One side of a robot's wrist fork holds plugs, clamps and a loop of cable that stand up to 40 mm off its face, and this part encloses them against dust, splashes and knocks. Taking the tilt axis as datum, the fork's outline is an arc of R 115 joined to one of R 106 centred 232 mm behind; M5 threads, 12 mm deep, lie at (-317, ±49), (-236, ±98), (-120, ±102), (-4, ±107) and (93, ±54). An M25 x 1.5 gland for the tool's lines must leave it within 70 mm of the axis. The same basic shape has to serve the fork's other side, where a 190 mm flange on the axis stands 12 mm proud with its screws, and a 172 mm plate at the rear centre 2 mm. Three gears in line on that side, the largest 172 mm across and centred 126 mm behind the axis, stand 41 mm proud, and the screws at their centres up to 53 mm. We need 200 a year of this side's version.

A deep, closed shape at this volume suits a sand casting, and A356 keeps it light at the end of the arm. The outline follows the fork, 2 mm inside it. The cover is 61 mm high with a 6 mm roof, so the inside is 55 mm deep and clears the cable loop by 15 mm. The gears of the fork's other side set this depth: their screws pass 2 mm under the roof, and the largest gear 3 mm from the side walls. Its sides draw in toward the top, which lets the pattern leave the sand.

Ten M5 screws sit in scallops on lands 10 mm high, so 20 mm screws are long enough.

Two round reliefs are milled inside, 196 mm across and 15 deep on the axis, and 178 across and 5 deep at the rear. They leave 3 mm round and above the flange and plate of the fork's other side, so one casting and one milling job serve both.

Only the M25 x 1.5 hole is special to this side. It lies 52 mm behind the axis and 20 mm to one side, and the roof gives it four turns of thread.

The model, in build123d:

```python
"""Far wrist cover."""

import math
from collections import namedtuple
from functools import cache
from build123d import *

WRIST_X = 1320
FIT = 0.04  # clearance, taken off the spigot: h7 in H7
POINT, JIG_POINT = 140, 118  # angles of the drills' points: carbide, and on the drill press
Thread = namedtuple("Thread", "pitch drill clear head sink socket")
M = {3: Thread(0.5, 2.5, 3.4, 5.5, 6.5, 2.5), 4: Thread(0.7, 3.3, 4.5, 7, 8, 3), 5: Thread(0.8, 4.2, 5.5, 8.5, 10, 4),
     6: Thread(1, 5, 6.6, 10, 11, 5), 8: Thread(1.25, 6.8, 9, 13, 15, 6), 10: Thread(1.5, 8.5, 11, 16, 18, 8),
     12: Thread(1.75, 10.2, 13.5, 18, 20, 10), 16: Thread(2, 14, 17.5, 24, 26, 14), 20: Thread(2.5, 17.5, 22, 30, 36, 17), 24: Thread(3, 21, 26, 36, 40, 19)}
PORT_PITCH = {10: 1, 16: 1.5, 25: 1.5}
PORT_THREAD = 13
Holes = namedtuple("Holes", "face spots kind d depth sink point", defaults=(0, POINT))
Ring = namedtuple("Ring", "count size circle start", defaults=(0,))  # a circle of screws
Pin = namedtuple("Pin", "d radius angle")  # a dowel that clocks a flange


def up(z, x=0, y=0):
    return Plane((x, y, z), (1, 0, 0), (0, 0, 1))


def polar(r, angle):
    return r * math.cos(math.radians(angle)), r * math.sin(math.radians(angle))


Reducer = namedtuple("Reducer", "od body carrier length low high bore case out case_pin out_pin case_tapped through ratio rated kg lid", defaults=(0,))
TILT_REDUCER = Reducer(190, 160, 130, 72, 44, 58, 32, Ring(12, 8, 175), Ring(12, 10, 96, 15), Pin(6, 87.5, 15), Pin(6, 48, 90), False, True, 81, 780, 9.3)
FORK_R = 115
FORK_TAIL_R = 106
TILT_MODULE = 2
TILT_TEETH = (22, 84, 42)
IDLER_X = WRIST_X - TILT_MODULE * (TILT_TEETH[1] + TILT_TEETH[2]) / 2
TILT_MOTOR_X = IDLER_X - TILT_MODULE * (TILT_TEETH[0] + TILT_TEETH[1]) / 2
PLATE_D = 172
COVER_STEPS = [(0, 2), (30, 3), (36, 5), (57, 25), (61, 34)]  # height, inset from the fork's outline
COVER_ROOM = [(-1, 19.5), (42, 21), (55, 36)]
COVER_LAND, COVER_SCREW_INSET, SCALLOP_W = 10, 8, 12
COVER_SLOPE = math.degrees(math.asin((FORK_R - FORK_TAIL_R) / (WRIST_X - TILT_MOTOR_X)))
COVER_SCREW_WAYS = [(share, angle) for share in (0, 0.5, 1) for angle in (90 + COVER_SLOPE, -90 - COVER_SLOPE)] + [(0, 150), (0, -150), (1, 30), (1, -30)]


def cover_spot(share, angle, out=0):
    """A place on the wrist cover's rim, from the wrist centre; share runs from the tail's circle to the fork's."""
    x, z = polar(FORK_TAIL_R + share * (FORK_R - FORK_TAIL_R) - COVER_SCREW_INSET + out, angle)
    return x - (1 - share) * (WRIST_X - TILT_MOTOR_X), z


COVER_SCREWS = [cover_spot(*way) for way in COVER_SCREW_WAYS]
COVER_RELIEFS = [(0, TILT_REDUCER.od + 6, 15), (TILT_MOTOR_X - WRIST_X, PLATE_D + 6, 5)]  # milled 3 clear of the reducer, its screws and the motor's plate: x, diameter, depth
COVER_PORT = Holes(up(COVER_STEPS[-1][0], -52, 20), [(0, 0)], "port", 25, PORT_THREAD + 3)  # the tool's lines leave the far cover next to the tilt axis
COVER_HOLES = Holes(up(COVER_LAND), COVER_SCREWS, "clear", 5, COVER_LAND)


def outline(points, plane=Plane.XY):
    """A sketch through corners; a corner's third number is its radius."""
    area = sum(a[0] * b[1] - b[0] * a[1] for a, b in zip(points, [*points[1:], points[0]]))
    with BuildSketch(plane) as sketch:
        Polygon(*[p[:2] for p in (points if area > 0 else points[::-1])], align=None)
        for x, y, r in (p for p in points if len(p) > 2):
            fillet(sketch.vertices().sort_by_distance((x, y, 0))[0], r)
    return sketch.sketch


def spin(points, plane=Plane.XY, mode=Mode.ADD):
    """Revolves (radius, height) corners about the plane's normal."""
    revolve(outline(points, Plane(plane.origin, plane.x_dir, -plane.y_dir)), Axis(plane.origin, plane.z_dir), mode=mode)


def rod(d, start, end, plane=Plane.XY, mode=Mode.ADD):
    spin([(0, start), (d / 2, start), (d / 2, end), (0, end)], plane, mode)


def drilled_depth(holes):
    """How deep the full diameter of a blind hole's drill goes."""
    return holes.depth + (3 * M[holes.d].pitch if holes.kind == "tap" else 2)


def hole_section(holes):
    r, depth = holes.d / 2, holes.depth
    if holes.kind in ("tap", "dowel"):
        core, end = M[holes.d].drill / 2 if holes.kind == "tap" else r - FIT, drilled_depth(holes)
        return [(0, 0), (r, 0), (r, -depth), (core, -depth), (core, -end), (0, -end - core / math.tan(math.radians(holes.point / 2)))]
    if holes.kind == "port":
        core = r - PORT_PITCH[holes.d] / 2
        return [(0, 0), (r, 0), (r, -PORT_THREAD), (core, -PORT_THREAD), (core, -depth), (0, -depth - (holes.point == JIG_POINT) * core / math.tan(math.radians(JIG_POINT / 2)))]
    if holes.kind == "way":
        return [(0, 0), (r, 0), (r, -depth), (0, -depth - r / math.tan(math.radians(JIG_POINT / 2)))]
    if holes.kind == "clear":
        r, wide = M[holes.d].clear / 2, M[holes.d].sink / 2
        if holes.sink:
            return [(0, 3), (wide, 3), (wide, -holes.sink), (r, -holes.sink), (r, -depth), (0, -depth)]
    return [(0, 0), (r, 0), (r, -depth), (0, -depth)]


@cache
def turned(points):
    with BuildPart() as body:
        spin(list(points))
    return body.part


def drill(*patterns):
    add([holes.face.location * Pos(x, y) * turned(tuple(hole_section(holes))) for holes in patterns for x, y in holes.spots], mode=Mode.SUBTRACT)


def stadium(inset, plane):
    """The outline of the fork's side, about the wrist centre."""
    tail, nose, back_x = FORK_TAIL_R - inset, FORK_R - inset, TILT_MOTOR_X - WRIST_X
    a, b = Vector(*polar(nose, 90 + COVER_SLOPE)), Vector(back_x, 0) + Vector(*polar(tail, 90 + COVER_SLOPE))
    with BuildSketch(plane) as sketch:
        with BuildLine():
            ThreePointArc((a.X, -a.Y), (nose, 0), a)
            Line(a, b)
            ThreePointArc(b, (back_x - tail, 0), (b.X, -b.Y))
            Line((b.X, -b.Y), (a.X, -a.Y))
        make_face()
    return sketch.sketch


@cache
def cover_casting():
    with BuildPart() as cover:
        loft([stadium(inset, up(z)) for z, inset in COVER_STEPS], ruled=True)
        loft([stadium(inset, up(z)) for z, inset in COVER_ROOM], ruled=True, mode=Mode.SUBTRACT)
    return cover.part


def wrist_cover(*holes):
    with BuildPart() as cover:
        add(cover_casting())
        with BuildSketch(up(COVER_LAND)):
            for share, angle in COVER_SCREW_WAYS:
                SlotCenterPoint(cover_spot(share, angle, 8), cover_spot(share, angle), SCALLOP_W)
        extrude(amount=COVER_STEPS[-1][0], mode=Mode.SUBTRACT)
        for x, diameter, depth in COVER_RELIEFS:
            rod(diameter, 0, depth, up(0, x), Mode.SUBTRACT)
        drill(COVER_HOLES, *holes)
    return cover.part


result = wrist_cover(COVER_PORT)
```
